Between the two stages of a small planetary gearbox, one piece collects the torque of three planets and passes it to the next sun gear. Heights are from the front face of the first planets.

- Next planets: their rear faces are at 2.7 mm.
- Pins: three hardened pins, 3 mm, on a radius of 7.65 mm at 120°, from −3.4 to 2.6 mm. The planets' middles are at −1.75 mm.
- Next sun: 12 teeth, module 0.5, 20°, profile shift +0.3, 7.3 mm over the tips. Its teeth run from 0.1 to 6.2 mm.
- Ring teeth around: 23.5 mm across their tips.
- Torque: up to 1.35 N·m, both ways, at up to 1,290 rpm.
- It has no bearing of its own; the sun centres it.
- Greased, closed in; 800 a year.

The space between the planets is 2.7 mm, so this is a disc of 2.5 mm with 0.1 mm free on each side. The pins have only that depth to stand in. Each takes 1.35 / (3 × 0.00765) = 59 N on a lever of 3.1 mm to the hole's middle, which presses the hole's edge with about 65 MPa, back and forth. 42CrMo4 keeps the press fit tight in so short a hole. The holes are reamed 0.02 mm under the pin.

There is no length for a key or a flange to the sun. Its teeth already reach into the disc, so the hole is broached to their shape and they serve as a spline. The hole is slightly wider than the teeth, and retaining compound fills the play.

The disc is parted from bar at 21 mm, which clears the ring's teeth by 1.25 mm and leaves 1.4 mm of steel outside the pins.

The model, in build123d:

```python
"""First carrier. z = 0 is its rear face, 0.1 mm in front of the first planets; z runs toward the next planets."""

from math import acos, cos, degrees, hypot, pi, radians, sin, tan
from build123d import *

LEAD = 0.3  # lead-in chamfer
PIN_FIT = 0.02
PRESSURE_ANGLE = 20
GEAR_MODULE = 0.5
SUN_TEETH = 12
GEAR_SHIFT = 0.3
PLANET_CENTRE = 7.65
PLANET_ANGLES = (0, 120, 240)
PIN_D = 3
FIRST_CARRIER_D = 21
FIRST_CARRIER_T = 2.5


def polar(r, angle):
    return r * cos(radians(angle)), r * sin(radians(angle))


def circle_of(pcd, angles):
    """Points on a pitch circle; a count gives even steps."""
    return [polar(pcd / 2, a) for a in (range(0, 360, 360 // angles) if isinstance(angles, int) else angles)]


def broken(profile):
    """A half section's corners (r, z) or (r, z, chamfer), with the chamfers cut."""
    points = []
    for k, (r, z, *chamfer_size) in enumerate(profile):
        for other in (profile[k - 1], profile[(k + 1) % len(profile)]) if chamfer_size else ():
            share = chamfer_size[0] / hypot(other[0] - r, other[1] - z)
            points.append((r + (other[0] - r) * share, z + (other[1] - z) * share))
        if not chamfer_size:
            points.append((r, z))
    return points


def half_section(profile):
    """The sketch that a turned piece is revolved from."""
    with BuildSketch(Plane.XZ) as sketch:
        with BuildLine():
            Polyline(broken(profile), close=True)
        make_face()
    return sketch.sketch


def drilled(d, depth):
    """A hole that goes down from each of the present locations."""
    Cylinder(d / 2, depth, align=(Align.CENTER, Align.CENTER, Align.MAX), mode=Mode.SUBTRACT)


def on_face(z, points, up=1):
    """Places on the face at z, which looks up or down."""
    return [Location((x, y, z), (0 if up > 0 else 180, 0, 0)) for x, y in points]


def tooth_flank(module, teeth, shift, thinning, root_r, tip_r):
    """An involute flank as (radius, half the tooth's angle), from its foot to its tip."""
    involute = lambda a: tan(a) - a
    alpha = radians(PRESSURE_ANGLE)
    pitch_r = module * teeth / 2
    base_r = pitch_r * cos(alpha)
    half = (module * (pi / 2 + 2 * shift * tan(alpha)) - thinning) / (2 * pitch_r) + involute(alpha)
    foot_r = max(base_r, root_r)
    return [(r, degrees(half - involute(acos(base_r / r)))) for r in (foot_r, foot_r + 0.45 * (tip_r - foot_r), tip_r)]


def gear_outline(module, teeth, shift=0.0, thinning=0.0, root_r=None, tip_r=None, turn=0.0):
    """Involute teeth, the first at the angle turn."""
    root_r = root_r or module * (teeth / 2 + shift - 1.25)
    tip_r = tip_r or module * (teeth / 2 + shift + 1)
    flank = tooth_flank(module, teeth, shift, thinning, root_r, tip_r)
    (foot_r, foot), (_, tip), step = flank[0], flank[-1], 360 / teeth
    with BuildSketch() as sketch:
        with BuildLine():
            for middle in (turn + k * step for k in range(teeth)):
                for side in (-1, 1):
                    ThreePointArc(*[polar(r, middle + side * half) for r, half in flank])
                    if foot_r > root_r:
                        Line(polar(root_r, middle + side * foot), polar(foot_r, middle + side * foot))
                ThreePointArc(*[polar(tip_r, middle + a) for a in (-tip, 0, tip)])
                ThreePointArc(*[polar(root_r, middle + a) for a in (foot, step / 2, step - foot)])
        make_face()
    return sketch.sketch


def tip_radius(module, teeth, shift=0.0):
    return module * (teeth / 2 + shift + 1)


SUN_R = tip_radius(GEAR_MODULE, SUN_TEETH, GEAR_SHIFT)


def sun_spline():
    """The hole of the first carrier: the second sun's teeth, with room for retaining compound."""
    return gear_outline(GEAR_MODULE, SUN_TEETH, GEAR_SHIFT, -0.02, SUN_R - 2.25 * GEAR_MODULE + 0.05, SUN_R + 0.05)


FIRST_CARRIER_PROFILE = [(0, 0), (FIRST_CARRIER_D / 2, 0, LEAD), (FIRST_CARRIER_D / 2, FIRST_CARRIER_T, LEAD), (0, FIRST_CARRIER_T)]

with BuildPart() as part:
    revolve(half_section(FIRST_CARRIER_PROFILE), Axis.Z)
    extrude(sun_spline(), amount=FIRST_CARRIER_T, dir=(0, 0, 1), mode=Mode.SUBTRACT)
    with Locations(on_face(FIRST_CARRIER_T, circle_of(2 * PLANET_CENTRE, PLANET_ANGLES))):
        drilled(PIN_D - PIN_FIT, FIRST_CARRIER_T)

result = part.part
```
